Everything in our 65 kg robot stands on this part or hangs below it, 36 mm off a mopped floor. From its centre, y rearward, in mm:

- Wheels 165 × 45 at x ±210, axle 82.5 above the floor, travel ±11; they slide 40 outward for removal.
- Casters (±190, ±230) swing 53 round; bridges bolt over them, M6 on 164 × 22, turned 30° outward.
- M8: mast (±35, ±70).
- M6: guide posts (±210, ±108).
- M5: pillars (±125, −70), (±135, 110), (±100, 190); skids (0, ±299), (±328, 0); covers (±351, 16).
- M4: battery (±149, −130); tape sensors (±70, ±245); dock (±22.5 and ±57.5, 291).
- M18 sensors (±88, −277); cables (0, ±190).
- Cover forks grip the edge at x ±84, radius 430 through y ±313.

The skirt leaves 770 × 666. A caster pair pushes up with 380 N, 250 from centre. 100 yearly.

With so many neighbours at one level, a flat laser-cut plate is the cheapest way to place them all accurately in one step. I take 4 mm S235, powder-coated against mop water.

The weakest section runs past the mast's feet, between the wheel openings: 360 mm less four holes leaves 331 mm, or 883 mm³. The casters bend it with 380 N × 180 mm = 68 N m, which gives 77 MPa against a yield of 235.

The outline is 734 × 626 mm, with the 430 mm arcs that the forks need. Each wheel opening is 100 × 160 mm, so the wheel clears it at full droop and can slide out sideways. The caster wells are 114 mm wide, 4 mm more than the swing on each side, and open at the plate's edge. M4 and M5 threads for the battery, sensors, dock and covers are tapped straight into the plate; the rest are clearance holes.

The model, in build123d:

```python
"""Chassis plate."""

import math
from build123d import *

HEEL_SCREW = (351, 16)
HANDS, ENDS = {"left": 1, "right": -1}, {"front": -1, "rear": 1}
CLEAR = {3: 3.4, 4: 4.5, 5: 5.5, 6: 6.6, 8: 9}  # clearance holes
PLATE_T = 4
PLATE_HALF_DEPTH = 313
PLATE_RADII = (430, 290)
PLATE_CENTRE_Y = PLATE_RADII[0] - PLATE_HALF_DEPTH
WHEEL_D = 165
WHEEL_W = 45
TRACK = 420
WHEEL_PLAY = 7.5
WHEEL_WAY_OFF = 40
CASTER_AT = (190, 230)
CASTER_WELL = 114
BRIDGE_SCREWS = (164, 22)
BRIDGE_TURN = 30
CASTERS = {f"{end} {side}": Pos(hand * CASTER_AT[0], way * CASTER_AT[1]) * Rot(0, 0, 90 - way * (90 + hand * BRIDGE_TURN)) for end, way in ENDS.items() for side, hand in HANDS.items()}
SKIDS = [*((0, way * 299) for way in ENDS.values()), *((hand * 328, 0) for hand in HANDS.values())]
GUIDE_AT = (TRACK / 2, 108)
GUIDES = {side: [(hand * GUIDE_AT[0], way * GUIDE_AT[1]) for way in ENDS.values()] for side, hand in HANDS.items()}
BATTERY_Y = -130
TRAY_SCREW_X = 149
TAPE_Y = 245
TAPE_SCREW_X = 70
TAPE_GROMMET_Y = 190
DROP_SENSORS = [(hand * 88, -277) for hand in HANDS.values()]  # they watch the floor between the front casters
DOCK_X = 40
DOCK_Y = 291
DOCK_SCREW_PITCH = 35
PILLARS = [(hand * x, y) for hand in (1, -1) for x, y in ((125, -70), (135, 110), (100, 190))]
GROMMET_HOLE = 22
POST_AT = 70
FOOT_SCREW_X = 35
CUT = Mode.SUBTRACT


def holes(places, d):
    with Locations(*places):
        Circle(d / 2, mode=CUT)


def corners(width, height, x=0, y=0):
    return [(x + i * width / 2, y + k * height / 2) for i in (-1, 1) for k in (-1, 1)]


def both(x, *rest):
    return [(x, *rest), (-x, *rest)]


def dock_screws():
    return [(x + k * DOCK_SCREW_PITCH / 2, y) for x, y in both(DOCK_X, DOCK_Y) for k in (-1, 1)]


def caster_spots(size):
    """The corners of a rectangle about each caster."""
    return [tuple((place * Pos(*at)).position)[:2] for place in CASTERS.values() for at in corners(*size)]


with BuildPart() as plate:
    with BuildSketch() as outline:
        for side, mode in ((1, Mode.ADD), (-1, Mode.INTERSECT)):
            with Locations(Pos(0, side * PLATE_CENTRE_Y) * Rot(0, 0, side * 90)):
                Circle(PLATE_RADII[0], mode=mode)
        fillet(outline.vertices(), PLATE_RADII[1])
        with Locations(*(place * Pos(0, CASTER_WELL / 2) for place in CASTERS.values())):
            SlotCenterToCenter(CASTER_WELL, CASTER_WELL, rotation=90, mode=CUT)
        fillet([max(side.vertices(), key=lambda v: math.hypot(v.X, v.Y)) for side in outline.edges().filter_by(GeomType.LINE)], 6)
        with Locations(*both((TRACK + WHEEL_WAY_OFF) / 2, 0)):
            RectangleRounded(WHEEL_W + 2 * WHEEL_PLAY + WHEEL_WAY_OFF, WHEEL_D - 5, 8, mode=CUT)
        holes(caster_spots(BRIDGE_SCREWS) + GUIDES["left"] + GUIDES["right"], CLEAR[6])
        holes(corners(2 * FOOT_SCREW_X, 2 * POST_AT), CLEAR[8])
        holes(both(TRAY_SCREW_X, BATTERY_Y) + corners(2 * TAPE_SCREW_X, 2 * TAPE_Y) + dock_screws(), 4)
        holes(both(*HEEL_SCREW), 5)
        holes(PILLARS + SKIDS, CLEAR[5])
        holes(DROP_SENSORS, 18.5)
        holes([(0, way * TAPE_GROMMET_Y) for way in ENDS.values()], GROMMET_HOLE)
    extrude(amount=PLATE_T)

result = plate.part
```
